In a shadow gauge, a robot sets turned steel parts on this support and a camera measures their outline against a parallel beam.

- Parts: 29 mm across, 25 mm high, 0.13 kg, flat underneath.
- The beam's axis is 69 mm above the mounting rail; the part's middle must lie on it.
- The part's lower edge must show in the outline.
- The rail is 20 mm thick, with a 12 mm bore 8.5 mm deep and an M5 thread continuing below it. It can only be reached from above once the gauge is built.
- A part arrives about every 10 s. In a mishap the arm can press with 600 N.
- Parts are oily and hard-edged; the height must not wear.
- 60 a year.

The height follows from the beam: 69 - 25/2 = 56.5 mm. The diameter is 24 mm, less than the part's 29, so the lower edge overhangs and shows against the light.

Steel parts land here all day, so the seat is C45, turned, with its top hardened and ground to height. A mishap of 600 N on the top ring, 23 mm outside and 10 mm inside, gives 600/337 = 1.8 MPa.

A spigot 8 mm long, turned 0.02 mm under the rail's 12 mm bore, centres it. The bore is 0.5 mm deeper, so the shoulder seats rather than the spigot's end.

One M5 screw passes down the middle. Its head bears on a shoulder 25 mm below the top, which keeps it away from the part and lets a 50 mm screw reach 10 mm into the rail's thread. The seat can thus be changed from above.

CAD program (FreeCAD, mm):

```python
"""Part seat."""

import FreeCAD as App
import Part
from FreeCAD import Vector

CLEAR = {3: 3.4, 4: 4.5, 5: 5.5, 6: 6.6, 8: 9}
COUNTERBORE = {3: 6.5, 4: 8, 5: 10, 6: 11, 8: 15}
LEAD_IN = 0.5
PART_H = 25
BEAM_H = 69
SEAT_D = 24
SEAT_H = BEAM_H - PART_H / 2
SEAT_SPIGOT = (12, 8)
SEAT_WELL = 25


def counterbored(m, depth, seat, point):
    bore = Part.makeCylinder(CLEAR[m] / 2, depth, point - Vector(0, 0, depth))
    well = Part.makeCylinder(COUNTERBORE[m] / 2, seat, point - Vector(0, 0, seat))
    return bore.fuse(well)


SEAT_HOLE = counterbored(5, SEAT_H + SEAT_SPIGOT[1], SEAT_WELL, Vector(0, 0, SEAT_H))


def turned(*profile):
    """A revolved outline of (diameter, z) corners."""
    points = [Vector(d / 2, 0, z) for d, z in profile]
    section = Part.Face(Part.makePolygon(points + points[:1]))
    return section.revolve(Vector(0, 0, 0), Vector(0, 0, 1), 360)


def make_part_seat():
    spigot, deep = SEAT_SPIGOT[0] - 0.02, SEAT_SPIGOT[1]
    anvil = turned((0, -deep), (spigot - 1, -deep), (spigot, LEAD_IN - deep), (spigot, 0), (SEAT_D, 0), (SEAT_D, SEAT_H - LEAD_IN), (SEAT_D - 1, SEAT_H),
                   (0, SEAT_H))
    return anvil.cut(SEAT_HOLE).removeSplitter()


result = make_part_seat()
Part.show(result)
```
